A touch panel sits in the door of a cabinet for flammable gas. A steel seat ring in the door carries a surround plate in front and a sheet cover behind, which keeps the gas away from the panel. Each of these two joints needs a seal, preferably the same one.

Sizes are from the panel's centre.
- Seat opening: 320 x 248, to be left free.
- Surround: 3 mm plate, 372 x 278, lying in a door cut-out of 381 x 287 with 8 mm corners.
- Cover: 1.5 mm sheet. Side lips reach from 166 to 186; above and below, only its cut edge bears, at 129.5 to 131.
- Clamping: six points, 177 to each side, at mid-height and 110 above and below. A spacer 10 in diameter and 2 long at each sets the gap.
- Indoors; opened only for service.
- 400 a year, two per cabinet.

Both joints close to the same 2 mm gap round the same opening, so one flat ring serves both. It is 3 mm sponge, squeezed by a third. A soft seal matters here because the cover is only 1.5 mm sheet, and its lips would bow between clamping points 110 apart if the seal were hard.

The outside, 380 x 286, drops into the door's cut-out with 0.5 to spare all round. The inside matches the seat's 320 x 248 opening. That makes the strips above and below 19 wide, from 124 to 143 off the centre, so the cover's bare edge at 130 lands well within them.

The side strips are 30 wide because the spacers pass through them. Six 10 mm holes leave 12 mm of sponge toward the opening and 8 outside, so the seal runs unbroken past each spacer, and the nuts tighten on metal instead of crushing the sponge.

A steel-rule die cuts outline and holes in one stroke.

The part in build123d (millimetres):

```python
"""Screen gasket."""

from build123d import *

SPONGE = 3
SPONGE_STOP = 10
SURROUND, SURROUND_GAP = (372, 278), 4.5
SCREEN_CLEAR, SCREEN_STUDS = (320, 248), [(s * 177, z) for s in (-1, 1) for z in (-110, 0, 110)]
MIDDLE = ((0, 0),)


def grown(size, by):
    return size[0] + 2 * by, size[1] + 2 * by


def pad(size, z0, z1, at=MIDDLE, r=0, on=Plane.XY, mode=Mode.ADD):
    with BuildSketch(on.offset(z0)) as outline:
        with Locations(*at):
            RectangleRounded(size[0], size[1], r) if r else Rectangle(size[0], size[1])
    extrude(outline.sketch, amount=z1 - z0, dir=on.z_dir, mode=mode)


def pocket(size, z0, z1, at=MIDDLE, r=0, on=Plane.XY):
    pad(size, z0, z1, at, r, on, Mode.SUBTRACT)


def boss(d, z0, z1, at=MIDDLE, on=Plane.XY, mode=Mode.ADD):
    with BuildSketch(on.offset(z0)) as outline:
        with Locations(*at):
            Circle(d / 2)
    extrude(outline.sketch, amount=z1 - z0, dir=on.z_dir, mode=mode)


def drill(d, z0, z1, at=MIDDLE, on=Plane.XY):
    boss(d, z0, z1, at, on, Mode.SUBTRACT)


size = grown(SURROUND, SURROUND_GAP - 0.5)
t = SPONGE
r = 8
stud = SPONGE_STOP

with BuildPart() as ring:
    pad(size, -t, 0, r=r)
    pocket(SCREEN_CLEAR, -t, 0, r=3)
    drill(stud, -t, 0, SCREEN_STUDS)

result = ring.part
```
